- A small sheet-metal box with valves and cable glands hangs beside the top of a lifting column. This part carries it.
- Datum: middle of the column's top plate edge, at its upper face; x points outward.
- The plate's edge is 28 mm high. The box's floor lies level with the upper face, from x = 0 to 162 and 200 mm wide.
- The box is held by M5 screws from inside, at x = 18 and 82, y = ±35.
- Below the floor, cable glands begin at x = 108, and valve screws must be reached at y = 65 and beyond.
- Load: 5 kg of box and hanging leads, plus 200 N from a hand on the outer edge.
- It moves with the column, slowly.
- 150 a year.

The box needs a flat seat that stops short of glands and valve screws. A plain plate, 100 x 100 mm, ends 8 mm before the glands and 15 mm inside the valve screws. A bracket with ribs would get in the leads' way.

The load decides the thickness. A hand on the rim gives 200 N × 162 mm and the box 49 N × 81 mm, about 36 N m together at the welded edge. A plate 6.35 mm thick has a section modulus there of 672 mm³, so it sees 54 MPa, a quarter of the yield of S235.

The same thickness gives the four M5 threads nearly eight turns, so no nuts are needed underneath. The plate is laser-cut, tapped, and welded to the column's top plate with the upper faces level. It is painted with the column, its threads masked.

CAD program (OpenSCAD, mm):

```openscad
// Head shelf. Drawn from the column's axis and the floor: the brief's datum lies at x = 108, y = 0, z = 1373; the axes point the same way.

$fn = 96;

DECK = 6.35;
COLUMN_TOP = 1345;
TOP_PLATE = 216;
TOP_THICK = 28;
HEAD_X = TOP_PLATE / 2;
SHELF = [100, 100];
SHELF_SCREWS = [64, 70];
SHELF_R = 3;
SCREW = 5;
TOP_Z = COLUMN_TOP + TOP_THICK;
eps = 0.2;

function corners(a, b) = [for (u = [-1, 1], v = [-1, 1]) [u * a / 2, v * b / 2]];

// A block centred on x and y, standing on z = 0, with upright edges of radius r.
module block(size, height, r) {
    linear_extrude(height)
        offset(r = r)
            square([size[0] - 2 * r, size[1] - 2 * r], center = true);
}

translate([HEAD_X + SHELF[0] / 2, 0, TOP_Z - DECK])
    difference() {
        block(SHELF, DECK, SHELF_R);

        // M5, tapped through
        for (p = corners(SHELF_SCREWS[0], SHELF_SCREWS[1]))
            translate([p[0], p[1], -eps])
                cylinder(d = SCREW, h = DECK + 2 * eps);
    }
```
